- Job: holds four cable sockets and an earth stud upright on the roof of a robot's moving slide, under a cover.
- Datum: the flat roof and the plate's plug-side face, on the slide's centre line.
- Roof: two M4 threads, 24 mm each side of centre and 15 mm behind the face.
- Sockets: M16 thread, 21 mm flange in front of the sheet, nut 19 mm across flats behind it. Plugs are 20 mm across, reach 34 mm behind the face, and go in from behind by hand.
- Earth: one M4 screw with a 9 mm ring terminal.
- Room under the cover: 87 mm wide, 93 mm high.
- Load: a 50 N push on a plug.
- Dry indoor air, grease nearby.
- 300 a year.

Four plugs need finger room, so I set them two by two, 36 mm apart across and 34 mm up. That leaves 16 and 14 mm between the coupling rings. The earth hole goes in the middle, clear of all four nuts.

An L of laser-cut DC01 does the job with one bend: a 70 × 70 mm wall and a foot that reaches 24 mm back. The foot's screws lie under the lower plugs, so the plate is screwed down first.

The wall is weakest across the lower socket holes, where 37.2 mm is left. A 50 N push at the upper row, 34 mm higher, gives 50 × 34 / (37.2 × 1.5² / 6) = 122 MPa in 1.5 mm sheet. In 1 mm it would be 274 MPa and could bend for good. The holes are 16.4 mm, 0.4 mm over the thread. After bending, the plate is tumbled and zinc plated.

The model, in build123d:

```python
"""Plug plate."""

from build123d import *

CLEAR = {3: 3.4, 4: 4.5, 5: 5.5, 6: 6.6, 8: 9, 10: 11}


def grid(across, along):
    return [(a, b) for a in across for b in along]


def pair(a):
    return (-a, a)


PLUG_PLATE = (70, 70, 24)
PLUG_PLATE_T = 1.5
PLUG_SPOTS, PLUG_PLATE_SCREWS, PLUG_D, SLIDE_EARTH = grid(pair(18), (20, 54)), grid(pair(24), [15]), 16, (0, 37)
UP = (0, 0, 1)
BEHIND = (0, 1, 0)
RIGHT = (1, 0, 0)


def frame(origin, z_dir=UP, x_dir=None):
    return Location(Plane(origin, x_dir or (BEHIND if z_dir[0] and not z_dir[2] else RIGHT), z_dir))


HIGH = (Align.CENTER, Align.CENTER, Align.MAX)
CUT = Mode.SUBTRACT


def on(normal, level, spots):
    """Places on the face at this level that looks along normal; spots are its other two coordinates, in x, y, z order."""
    k = [abs(n) for n in normal].index(1)
    return [frame((*spot[:k], level, *spot[k:]), normal) for spot in spots]


def holes(places, diameter, depth):
    with Locations(*places):
        Cylinder(diameter / 2, depth, align=HIGH, mode=CUT)


def prism(shape, way, start, end, mode=Mode.ADD):
    """Extrudes a sketch from start to end along an axis."""
    extrude(shape.moved(Pos(Vector(way) * start)), end - start, dir=way, mode=mode)


def folded(plane, points, thickness):
    """The section of a sheet about its middle line, with square bends whose inside radius is one thickness."""
    path, radius = [Vector(point) for point in points], 1.5 * thickness
    ways = [(b - a).normalized() for a, b in zip(path, path[1:])]
    ends = [path[0], *[corner + shift * radius for corner, a, b in zip(path[1:], ways, ways[1:]) for shift in (-a, b)], path[-1]]
    with BuildSketch(plane) as shape:
        with BuildLine():
            sides = [[end + Vector(-ways[k // 2].Y, ways[k // 2].X) * side for k, end in enumerate(ends)] for side in pair(thickness / 2)]
            for side in sides:
                for k, (a, b) in enumerate(zip(side, side[1:])):
                    TangentArc(a, b, tangent=ways[k // 2]) if k % 2 else Line(a, b)
            for end in (0, -1):
                Line(sides[0][end], sides[1][end])
        make_face()
    return shape.sketch


(width, height, foot), t = PLUG_PLATE, PLUG_PLATE_T
with BuildPart() as plate:
    prism(folded(Plane.YZ, [(foot, t / 2), (-t / 2, t / 2), (-t / 2, height)], t), RIGHT, -width / 2, width / 2)
    holes(on(BEHIND, 0, PLUG_SPOTS), PLUG_D + 0.4, t)
    holes(on(UP, t, PLUG_PLATE_SCREWS) + on(BEHIND, 0, [SLIDE_EARTH]), CLEAR[4], t)

result = plate.part
```
